We need twelve of these a year. Each holds one end of a leg's upright swing axis in the body of a walking machine.

Take the face that lies on the body plate as z = 0, with the swing axis at the centre. The plate is 6 mm thick, lies below z = 0, and has a 54 mm hole and four M6 threads on a 48 mm square.

The bearing is a sealed 6005 (25 × 47 × 12). It goes in from the plate's side and ends level with the plate's far face, at z = −6. The shaft has a 25 mm journal. At the six upper ends it continues outward as a 20 mm neck, and an angle sensor sits on the outside, held by two M3 screws 55 mm apart.

The bearing brings up to 2 kN sideways and 700 N of thrust away from the plate. Housings come off whenever a leg is changed, in dusty places.

The housing must centre the bearing in the plate and take its thrust, yet come off easily. I mill it from 6061-T6, and cut pilot and bearing seat in one set-up so that they are concentric.

The pilot is 53.94 mm for the 54 mm hole, with a chamfer to start it. The bearing seat is 12 mm deep and opens at the pilot's end, so half the bearing lies within the plate's thickness and the housing stands only 10 mm proud.

Behind the seat 4 mm of metal takes the 700 N. A 42 mm relief, 0.5 mm deep, lets only the outer ring touch. The 27 mm hole clears the neck.

The flange is 62 mm square, which leaves 7 mm from the M6 centres to the edge. The two M3 threads are 6 mm deep and pass 2.5 mm outside the bearing seat.

CAD program (CadQuery, mm):

```python
"""Bearing housing."""

import cadquery as cq

LEAD_IN = 0.5
SLIP = 0.02
TIGHT = 0.01
PITCH = {3: 0.5, 4: 0.7, 5: 0.8, 6: 1, 8: 1.25, 10: 1.5, 12: 1.75}
CLEAR = {3: 3.4, 4: 4.5, 5: 5.5, 6: 6.6, 10: 10.5, 12: 12.5}
PLATE = 6
SWING_BEARING, HOUSING, HOUSING_PILOT, HOUSING_SCREWS = (25, 47, 12), (62, 10), 54, 48
SWING_POT_SCREW = 27.5
HOUSING_BORE = 27
BOTH = (-1, 1)


def bearing_seat(body, bearing, hole):
    """A seat whose shoulder touches the outer ring only, with a hole in its floor."""
    _, outside, width = bearing
    return (
        body.faces("<Z").workplane().hole(hole)
        .faces("<Z").workplane().hole(round(outside) - 5, width + 0.5)
        .faces("<Z").workplane().hole(outside, width)
    )


def tap(body, points, d, depth):
    """A blind thread, with its core hole two pitches deeper."""
    pitch = PITCH[d]
    return (
        body.faces(">Z").workplane().pushPoints(points).hole(d, depth)
        .faces(">Z").workplane().pushPoints(points).hole(d - pitch, depth + 2 * pitch)
    )


side, flange = HOUSING
part = (
    cq.Workplane("XY")
    .rect(side, side)
    .extrude(flange)
    .edges("|Z")
    .fillet(6)
)
pilot = cq.Workplane("XY").circle((HOUSING_PILOT - 3 * SLIP) / 2).extrude(-PLATE)
part = part.union(pilot)

bore, outside, width = SWING_BEARING
part = bearing_seat(part, (bore, outside - TIGHT, width), HOUSING_BORE)
part = part.faces("<Z").edges().chamfer(LEAD_IN)

part = (
    part.faces(">Z")
    .workplane()
    .rarray(HOUSING_SCREWS, HOUSING_SCREWS, 2, 2)
    .hole(CLEAR[6])
)
part = tap(part, [(s * SWING_POT_SCREW, 0) for s in BOTH], 3, 6)

result = part
```
